At the end of each drone arm a housing carries the motor and shelters its speed controller. Six per aircraft, 600 a year.

Datum: where the arm's axis meets the upright rotor axis; sizes in mm.

- Arm: 30 tube, rising 6° toward the rotor and ending 40.5 short of the datum. A level 3 mm hole crosses it 6 from its end and must fix the rotor upright.
- Motor: seats at z +14, 74 across, with four M3 threads, 4 deep, on radius 31.5 at 45° to the arm. A pilot of 55.7 reaches 2 down and must be centred.
- Controller: 54 across, 16 high, with a 9 high step for leads. Its supply and signal leads come from the tube through a rubber bush, 5 long, which is made for a 15 hole and keeps them off the metal's edge.
- The motor draws cooling air through the housing; rain must drain out.
- Thrust 100 N upward, torque 3.2 N m.

Thrust, heat and an accurate motor seat all favour metal, and 600 a year suits milling from 6061-T6. The pod is a cup 74 mm across and 36 mm high, with 1.6 mm walls and a 2 mm floor, thinned to 1 mm in a recess underneath.

Four columns in the cup take long screws from below. Their inner sides lie on a 55.8 mm circle, so they also centre the motor's pilot. Twelve vents of 6.5 mm ring the controller: air comes in and water runs out by the same holes.

The tube enters a clamp 42 mm long, set at 6°. Saw cuts on both sides split it, and four M3 screws draw the halves together. The hole for the 3 mm pin lies 36 mm from the mouth, beyond the end of the cuts, so tightening the clamp does not shift it. A 15 mm hole behind the tube takes the bush and lets the leads into the cup.

The part in CadQuery (millimetres):

```python
"""Motor pod. A cup for the speed controller, with a slit clamp and a cross pin on the rising arm. The vents in its floor let air in and water out."""

import math
import cadquery as cq

MOTOR_RADIUS = 650
DIHEDRAL = 6
ROOT_RADIUS = 190
ARM_LENGTH = (MOTOR_RADIUS - ROOT_RADIUS) / math.cos(math.radians(DIHEDRAL))
CLEAR = {3: 3.4, 4: 4.5, 5: 5.5, 6: 6.4}
LEAD_IN = 0.4
LEAD_HOLE_Z = -6
LEAD_HOLE_D = 15
SOCKET_FLOOR = 6
TUBE_D = 30
TUBE_L = 416
POD_D, POD_WALL, POD_FLOOR, POD_TOP, POD_BOTTOM = 74, 1.6, 2, 14, -22
POD_CHAMFER, POD_RECESS_D, POD_RECESS_H, POD_VENT_D, POD_VENT_R, POD_VENT_PITCH = 1.2, 44, 1, 6.5, 31, 17
POD_SCREW_R, POD_COLUMN_D, POD_INSIDE_R, POD_BLEND_R = 31.5, 7.2, 4.5, 8
POD_SCREWS = [(POD_SCREW_R * math.cos(a), POD_SCREW_R * math.sin(a)) for a in (math.radians(45 + 90 * k) for k in range(4))]
POD_SEAT = ARM_LENGTH - SOCKET_FLOOR - TUBE_L
CLAMP_D, CLAMP_L, CLAMP_PLAY = 35, 42, 0.1
EAR_W, EAR_L, EAR_TOP, EAR_BOTTOM, EAR_R, EAR_ROOT_R, EAR_BLEND_R, EAR_SEAT_D = 50, 18, 4, -8, 3, 4.2, 5.2, 6
CLAMP_SCREWS = [(x, y) for x in (4.5, 12.5) for y in (-21, 21)]  # from the clamp's mouth
SLIT_W, SLIT_L, SLIT_SAW_D, SLIT_DEPTH = 1.2, 20, 32, 13.5
POD_PIN_D = 3
POD_PIN_X = 36


def polar(radius, degrees, across=0):
    a = math.radians(degrees)
    return radius * math.cos(a) - across * math.sin(a), radius * math.sin(a) + across * math.cos(a)


POD_VENTS = [polar(POD_VENT_R, side + k * POD_VENT_PITCH) for side in range(0, 360, 90) for k in (-1, 0, 1)]
CLAMP_MOUTH = -POD_SEAT - CLAMP_L


def rising(body):
    return body.rotate((0, 0, 0), (0, 1, 0), -DIHEDRAL)


def pod_room():
    wall_r, column_r = POD_D / 2 - POD_WALL, POD_COLUMN_D / 2
    # centre of the round between wall and column, along and across the column's radius
    to_wall, to_column = wall_r - POD_INSIDE_R, column_r + POD_INSIDE_R
    along = (to_wall**2 + POD_SCREW_R**2 - to_column**2) / (2 * POD_SCREW_R)
    across = math.sqrt(to_wall**2 - along**2)
    # where the round meets the wall and the column
    wall_x, wall_y = along * wall_r / to_wall, across * wall_r / to_wall
    column_x = POD_SCREW_R + (along - POD_SCREW_R) * column_r / to_column
    column_y = across * column_r / to_column

    room = cq.Workplane("XY", origin=(0, 0, POD_BOTTOM + POD_FLOOR)).moveTo(*polar(wall_x, -45, wall_y))
    for a in (45, 135, 225, 315):
        room = (
            room.threePointArc(polar(wall_r, a - 45), polar(wall_x, a, -wall_y))
            .tangentArcPoint(polar(column_x, a, -column_y), relative=False)
            .threePointArc(polar(POD_SCREW_R - column_r, a), polar(column_x, a, column_y))
            .tangentArcPoint(polar(wall_x, a, wall_y), relative=False)
        )
    return room.close().extrude(POD_TOP - POD_BOTTOM)


def clamp_ears():
    """Seen from above, along the tube."""
    root = CLAMP_MOUTH + EAR_L
    end = CLAMP_MOUTH + CLAMP_L
    return (
        cq.Workplane("XY")
        .polyline([
            (CLAMP_MOUTH, -EAR_W / 2),
            (root, -EAR_W / 2),
            (root, -CLAMP_D / 2),
            (end, -CLAMP_D / 2),
            (end, CLAMP_D / 2),
            (root, CLAMP_D / 2),
            (root, EAR_W / 2),
            (CLAMP_MOUTH, EAR_W / 2),
        ])
        .close()
        .extrude(CLAMP_D, both=True)
        .edges("|Z")
        .filter(lambda e: abs(e.Center().x - root) < 0.1 and abs(e.Center().y) < EAR_W / 2 - 1)
        .fillet(EAR_ROOT_R)
        .edges("|Z")
        .filter(lambda e: abs(e.Center().y) > EAR_W / 2 - 1)
        .fillet(EAR_R)
    )


clamp = (
    cq.Workplane("YZ", origin=(CLAMP_MOUTH, 0, 0))
    .circle(CLAMP_D / 2)
    .extrude(CLAMP_L)
    .moveTo(0, (EAR_TOP + EAR_BOTTOM) / 2)
    .rect(EAR_W, EAR_TOP - EAR_BOTTOM)
    .extrude(CLAMP_L)
    .edges("|X")
    .filter(lambda e: abs(e.Center().y) < EAR_W / 2 - 1)
    .fillet(EAR_BLEND_R)
    .intersect(clamp_ears())
)
slits = (
    cq.Workplane("XY")
    .pushPoints([(CLAMP_MOUTH, side * (SLIT_DEPTH + SLIT_SAW_D / 2)) for side in (-1, 1)])
    .slot2D(2 * SLIT_L + SLIT_SAW_D, SLIT_SAW_D)
    .extrude(SLIT_W / 2, both=True)
)
clamp = clamp.cut(slits)
for z, d, depth in ((EAR_TOP, EAR_SEAT_D, CLAMP_D), (0, CLEAR[3], CLAMP_D), (0, 3, -CLAMP_D)):
    clamp = clamp.cut(
        cq.Workplane("XY", origin=(CLAMP_MOUTH, 0, z)).pushPoints(CLAMP_SCREWS).circle(d / 2).extrude(depth)
    )
bore_r = (TUBE_D + CLAMP_PLAY) / 2
bore = cq.Workplane("YZ", origin=(CLAMP_MOUTH, 0, 0)).circle(bore_r).extrude(CLAMP_L)
lead_in = cq.Solid.makeCone(
    bore_r + LEAD_IN, bore_r - LEAD_IN, 2 * LEAD_IN, cq.Vector(CLAMP_MOUTH, 0, 0), cq.Vector(1, 0, 0)
)
pin = cq.Workplane("XZ", origin=(CLAMP_MOUTH + POD_PIN_X, 0, 0)).circle(POD_PIN_D / 2).extrude(CLAMP_D, both=True)
clamp = clamp.cut(bore).cut(cq.Workplane(obj=lead_in)).cut(pin)

beyond_seat = cq.Workplane("YZ", origin=(-POD_SEAT, 0, 0)).rect(2 * POD_D, 2 * POD_D).extrude(-2 * CLAMP_L)
lead_hole = (
    cq.Workplane("YZ", origin=(-POD_SEAT, 0, LEAD_HOLE_Z)).circle(LEAD_HOLE_D / 2).extrude(POD_SEAT / 2)
)
floor = cq.Workplane("XY", origin=(0, 0, POD_BOTTOM))

pod = (
    cq.Workplane("XY", origin=(0, 0, POD_BOTTOM))
    .circle(POD_D / 2)
    .extrude(POD_TOP - POD_BOTTOM)
    .moveTo(CLAMP_MOUTH / 2, 0)
    .rect(-CLAMP_MOUTH, CLAMP_D)
    .extrude(POD_TOP - POD_BOTTOM)
    .edges("|Z")
    .filter(lambda e: -POD_D / 2 < e.Center().x < 0)
    .fillet(POD_BLEND_R)
    .faces("<Z")
    .edges()
    .chamfer(POD_CHAMFER)
    .cut(rising(beyond_seat))
    .union(rising(clamp))
    .cut(pod_room())
    .cut(rising(lead_hole))
    .cut(floor.pushPoints(POD_SCREWS).circle(CLEAR[3] / 2).extrude(POD_TOP - POD_BOTTOM))
    .cut(floor.pushPoints(POD_VENTS).circle(POD_VENT_D / 2).extrude(POD_FLOOR))
    .cut(floor.circle(POD_RECESS_D / 2).extrude(POD_RECESS_H))
)

result = pod
```
